- Carries the contact probe that measures a wafer's thickness during grinding.
- Axes: x right, y rearward, z up. x = 0 is the chuck's midplane, z = 0 its face; the chuck's axis is at y = 50.
- Lever: upright face at x −172, y 18 to 34, z 15 to 36, with two M3 threads at y 30, z 22 and 31. It swings about an axis along y at x −178, z 25.
- Probe: 4 mm pin at x −10, y 12, upright, its tip at z 17 when raised. Its height is set by hand. It swings down to the wafer.
- A second probe's head fills x −160 to −88, y up to 16, z 36 to 53. A cable crosses above the lever at z 44.
- The wheel sweeps a radius of 102 mm about x 0, y 148.
- Torque on the lever: up to 0.3 N·m.
- Water and slurry.
- 50 a year.

The probe sits 168 mm from the pivot, so the lever's 0.3 N·m gives at most 1.8 N at the tip. Stiffness matters more than strength.

- **Beam:** 4 mm wide and 19 mm high, on edge to the load. It runs at y 21 to 25, 5 mm behind the second probe's head.
- **Finger:** past that head it turns forward to the probe. Its underside rises to z 30.5, 13.5 mm above the tip; at the beam's full depth only 2 mm would remain over the wafer. Its root, 4 × 7.5 mm, gives 1.8 N × (64 mm)³ / (3 × 193,000 MPa × 141 mm⁴) = 6 µm at most; the beam adds about as much. Under a steady force this is constant, and zeroing removes it.
- **Clamp:** a 1 mm slit and an M3 screw grip the pin at any height.
- **Foot:** 3 mm thick; its 2.2 mm root radius just clears the screw heads.

I mill it in one piece from 303, which cuts well and resists the water, then tumble and passivate it.

The model, in build123d:

```python
"""Gauge arm."""

import math
from typing import NamedTuple
from build123d import *

X, Y, Z = Vector(1, 0, 0), Vector(0, 1, 0), Vector(0, 0, 1)


def both(half, middle=0):
    return middle - half, middle + half


def span(size, middle=0):
    return both(size / 2, middle)


def mid(ends):
    return (ends[0] + ends[1]) / 2


def grid(xs, ys, zs):
    """Every point of the given x, y and z; each is one number or several."""
    xs, ys, zs = (v if isinstance(v, (tuple, list, range)) else [v] for v in (xs, ys, zs))
    return [Vector(x, y, z) for x in xs for y in ys for z in zs]


def seen_from(place, point):
    """A point of a module, in the frame that the module stands in."""
    return (place * Pos(point)).position


class Screws(NamedTuple):
    """A pattern of screws: where their threads begin, the way they point, and what their heads clamp."""

    at: list
    way: Vector
    d: float
    length: float
    grip: float
    standard: str = "ISO4762"

    def on(self, *places):
        return self._replace(at=[seen_from(place, p) for place in places for p in self.at], way=seen_from(places[0], self.way) - places[0].position)


PITCH = {3: 0.5, 4: 0.7, 5: 0.8, 6: 1, 8: 1.25, 10: 1.5, 12: 1.75, 16: 2, 20: 2.5}
CLEARANCE = {3: 3.4, 4: 4.5, 5: 5.5, 6: 6.6, 8: 9, 10: 11, 16: 17.5}
CAP_HEAD = {3: (5.5, 2.5, 6.5), 4: (7, 3, 8), 5: (8.5, 4, 10), 6: (10, 5, 11), 8: (13, 6, 15), 10: (16, 8, 18), 16: (24, 14, 26)}  # head, key, counterbore
SLIT = 1
WAFER_PROBE = (-10, 12)
PROBE_D = 4
ARM_Y, ARM_Z, ARM_KNEE_X, ARM_ROOT_X, FINGER_Z, ARM_SLIT_L = (21, 25), (20, 38), -74, -172, 30.5, 11
FINGER_X = (-22, -6)
FINGER_HALF = 3.5
ARM_FOOT_Y = 34
ARM_SCREWS = Screws(grid(ARM_ROOT_X, 30, (22, 31)), -X, 3, 6, 3)
PROBE_SCREW = Screws([Vector(WAFER_PROBE[0] - 6, WAFER_PROBE[1] + SLIT / 2, 34)], Y, 3, 8, 4)
ADD, CUT = Mode.ADD, Mode.SUBTRACT
FRAMES = {"x": (Plane.YZ, X), "y": (Plane.XZ, Y), "z": (Plane.XY, Z)}


def outline(points):
    """A sketch through (u, v) or (u, v, corner radius)."""
    with BuildSketch() as sketch:
        Polygon(*[p[:2] for p in points], align=None)
        for radius in sorted({p[2] for p in points if len(p) > 2 and p[2]}):
            rounded = [p[:2] for p in points if p[2:] == (radius,)]
            fillet([v for v in sketch.vertices() if any(math.dist(p, (v.X, v.Y)) < 1e-5 for p in rounded)], radius)
    return sketch.sketch


def prism(axis, profile, ends, mode=ADD):
    """Extrudes a profile along an axis; it lies in (y, z), (x, z) or (x, y)."""
    plane, way = FRAMES[axis]
    sketch = outline(profile) if isinstance(profile, list) else profile
    extrude(Pos(way * min(ends)) * (plane * sketch), abs(ends[1] - ends[0]), dir=way, mode=mode)


def block(xs, ys, zs, mode=ADD):
    with Locations((mid(xs), mid(ys), mid(zs))):
        Box(*(abs(b - a) for a, b in (xs, ys, zs)), mode=mode)


def pointing(points, way):
    return [Location(Plane(Vector(p), z_dir=way)) for p in points]


def rods(points, way, d, length, mode=ADD):
    with Locations(*pointing(points, way)):
        Cylinder(d / 2, length, align=(Align.CENTER, Align.CENTER, Align.MIN), mode=mode)


def drill(points, way, d, depth):
    rods(points, way, d, depth, CUT)


def blind_thread(points, way, d, depth, pitch=None):
    """The core hole goes two pitches deeper than the tap."""
    pitch = pitch or PITCH[d]
    drill(points, way, d, depth)
    drill(points, way, round(d - pitch, 1), depth + math.ceil(2 * pitch))


def tap(screws, through=0):
    """Tapped holes: through so much metal, or blind, with room under the screw."""
    if through:
        drill(screws.at, screws.way, screws.d, through)
    else:
        blind_thread(screws.at, screws.way, screws.d, math.ceil(screws.length - screws.grip + 1.5 * PITCH[screws.d]))


def clear(screws, sunk=0):
    """Clearance holes, with counterbores if the heads are sunk."""
    drill(screws.at, -screws.way, CLEARANCE[screws.d], screws.grip)
    if sunk:
        drill([p - screws.way * screws.grip for p in screws.at], -screws.way, CAP_HEAD[screws.d][2], sunk)


(x, y), (root, tip) = WAFER_PROBE, FINGER_X
near, far = both(FINGER_HALF, y)
plan = [(ARM_ROOT_X, ARM_Y[0]), (ARM_KNEE_X, ARM_Y[0]), (root, near), (tip, near), (tip, far), (root, far), (ARM_KNEE_X, ARM_Y[1]),
        (ARM_ROOT_X + ARM_SCREWS.grip, ARM_Y[1], 2.2), (ARM_ROOT_X + ARM_SCREWS.grip, ARM_FOOT_Y), (ARM_ROOT_X, ARM_FOOT_Y)]
with BuildPart() as arm:
    prism("z", plan, (ARM_Z[0] - 1, ARM_Z[1]))
    block((ARM_KNEE_X, 0), (0, ARM_FOOT_Y), (0, FINGER_Z), CUT)
    drill([(x, y, FINGER_Z)], Z, PROBE_D, 10)
    clear(ARM_SCREWS)
    block((x - ARM_SLIT_L, 0), span(SLIT, y), ARM_Z, CUT)
    clear(PROBE_SCREW)
    tap(PROBE_SCREW, through=3)

result = arm.part
```
